A warehouse vehicle shows its state through a blue light bar in the upper left corner of each end panel; this part is the bar's window and carries its light board. Measure X outward from the vehicle's upright axis through the bar's middle, Y to the left and Z from the floor. The panel is 3 mm thick and bowed about that axis, its face at radius 425.2 at Z 237 and leaning in by 1°. Its cut-out starts at Z 221.7; the inner edge slants from Y -77.3 there to -82.1 at Z 255, with a 26.3 mm lower corner. Above and to the left it is open, and the window completes the panel's outline: Y 81, Z 255, corner radius 38. The board, 124 by 18 by 1.6 mm with six blue LEDs, has its front at X 406 and 3.2 mm holes at Y ±56, Z 237. Indoor use, occasional knocks; 30,000 a year.

The window has to continue the panel's bow, spread six points of light into a bar, and hold their board. I mould it in tinted, diffusing polycarbonate, which takes knocks and needs no separate diffuser.

The visible part is 3 mm thick, flush with the panel, and 0.3 mm clear of the cut-out. Behind the panel a 1.5 mm flange reaches 6 mm past the inner and lower edges, and is the bonding face. It ends at the panel's own outline on the left and 2 mm below it at the top, so nothing shows there. Behind the window the flange is cut away, leaving a clear way for the light.

Two posts reach back to X 406, 6 mm across at their tips and thicker toward the window. Their 2.5 mm holes take thread-forming screws and end about 3.5 mm behind the outer face. Posts and edges all run along X, so the mould opens without slides.

CAD program (CadQuery, mm):

```python
"""Left lens."""

import math
import cadquery as cq


def slope(degrees):
    return math.tan(math.radians(degrees))


def lean(z):
    return (z - UNDERSIDE) * slope(LEAN)


END_R = 429
UNDERSIDE, SKIRT_TOP, TOP = 20, 100, 290
LEAN = 1
PANEL_WALL, PANEL_TOP, PANEL_CORNER_R = 3, 255, 38
LENS_HALF, LENS_BOTTOM = 81, 222
LIGHT_X = 406
LIGHT_Z = 237
LIGHT_SCREW = 56


def boss(at, d, xs, draft):
    """Round bosses of diameter d at the first level, narrowing by their draft toward the second."""
    return (
        cq.Workplane("YZ", origin=(xs[0], 0, 0))
        .pushPoints(at)
        .circle(d / 2)
        .extrude(xs[1] - xs[0], taper=draft)
    )


def band(insets, zs):
    """The layer of the front's bowed wall between two depths and two heights."""
    profile = [(END_R - lean(zs[k]) - insets[i], zs[k]) for i, k in ((0, 0), (0, 1), (1, 1), (1, 0))]
    return (
        cq.Workplane("XZ")
        .polyline(profile)
        .close()
        .revolve(100, (0, 0, 0), (0, 1, 0))
        .rotate((0, 0, 0), (0, 0, 1), -50)
    )


def toward_lens(corners):
    """A prism through the front wall, square to the light bar."""
    return cq.Workplane("YZ", origin=(END_R - 90, 0, 0)).polyline(corners).close().extrude(110)


def panel_half():
    edge, top, middle = LENS_HALF, PANEL_TOP, -END_R / 2
    prism = toward_lens([(middle, SKIRT_TOP - 10), (edge + 2.5, SKIRT_TOP - 10), (edge - 0.5, top), (middle, top)])
    return prism.edges("|X").edges(">Z").edges(">Y").fillet(PANEL_CORNER_R)


def lens_field(grow=0):
    inner, bottom, top = -LENS_HALF - grow, LENS_BOTTOM - grow, PANEL_TOP + 8
    prism = toward_lens([(inner + 4, bottom), (LENS_HALF + 10, bottom), (LENS_HALF + 10, top), (inner - 2, top)])
    return prism.edges("|X").edges("<Z").edges("<Y").fillet(26 + grow)


screws = [(s * LIGHT_SCREW, LIGHT_Z) for s in (1, -1)]
posts = boss(screws, 6, (LIGHT_X, END_R), -1)

lens = (
    band((PANEL_WALL, PANEL_WALL + 1.5), (SKIRT_TOP, PANEL_TOP - 2))
    .intersect(lens_field(6))
    .cut(lens_field(-2))
    .union(band((0, PANEL_WALL), (SKIRT_TOP, TOP)).intersect(lens_field()))
    .intersect(panel_half())
    .union(band((2, 60), (SKIRT_TOP, TOP)).intersect(posts))
    .cut(boss(screws, 2.5, (LIGHT_X, LIGHT_X + 12), 0.5))
)

result = lens
```
